When a drone's arm is unlocked for folding, it hangs on one vertical pin. The pin also loads a spring stack, whose friction keeps the arm where it is put. Datum: mid-height of the joint, z up.

- Upper ear: 6 mm bore from z = 7.5 to 11.5. Nothing may stand above it, as a sleeve passes there.
- Lower ear: tapped M5 × 0.8 from z = −7.5 down. The pin may reach z = −12.5.
- Moving lug between them: 5.1 mm hole, top face at z = 5.5.
- Spring stack on the lug: 5.2 mm bore, 1.56 mm high at its working load of 990 N.
- The pin goes in from above and is set from there.
- Bending moment on the joint: 6 N m from the arm's weight, 30 N m when someone also leans on it.
- Outdoors, wet with fertiliser. 2,400 a year.

A 5 mm shank is all that the lug admits, so strength has to come from the steel. I turn the pin from 17-4PH bar bought aged to H1025, which yields at about 1,000 MPa and resists fertiliser. No heat treatment follows.

The worst section is the thread's core just above the lower ear. The thread must stop there, at z = −6.5: cut on up to the lug, it would yield. The 30 N m acts over about 19.5 mm between the ears, giving 1,540 N. Times 3.5 mm, on 6.4 mm³, that is 840 MPa; the springs add 80 MPa. It stays elastic, with little to spare.

The head is 5.96 mm and runs in the upper ear's bore. Its shoulder lies at z = 7.06, which sets the springs to 1.56 mm when the top is flush at 11.5. The thread makes that setting adjustable, and threadlocker then holds it.

A 1 mm slot, 1.5 mm deep, takes a screwdriver from above without adding height. The foot has a 0.5 mm lead-in.

The model, in CadQuery:

```python
"""Hinge pin. Its head runs in the fork's upper ear; its thread, in the lower one, sets the springs and is then locked with threadlocker."""

import cadquery as cq

LEAD_IN = 0.5
PIN_D = 5
PIN_HEAD_D = 6
PIN_PLAY = 0.04
PIN_TOP = 11.5
PIN_FOOT = -12.5
PIN_SLOT = (1, 1.5)
TONGUE_T = 11
DISC_T = 0.5
DISC_CONE = 0.25
DISC_SET = 0.19
DISCS = 3
PIN_SHOULDER = TONGUE_T / 2 + DISCS * DISC_T + DISC_CONE - DISC_SET

PIN_SHANK = [(PIN_D / 2 - LEAD_IN, PIN_FOOT), (PIN_D / 2, PIN_FOOT + LEAD_IN), (PIN_D / 2, PIN_SHOULDER), ((PIN_HEAD_D - PIN_PLAY) / 2, PIN_SHOULDER)]

pin = (
    cq.Workplane("XZ")
    .polyline([(0, PIN_FOOT), *PIN_SHANK, (PIN_SHANK[-1][0], PIN_TOP), (0, PIN_TOP)])
    .close()
    .revolve(360, (0, 0), (0, 1))
)
slot = cq.Workplane("XY", origin=(0, 0, PIN_TOP)).rect(PIN_HEAD_D, PIN_SLOT[0]).extrude(-PIN_SLOT[1])

result = pin.cut(slot)
```
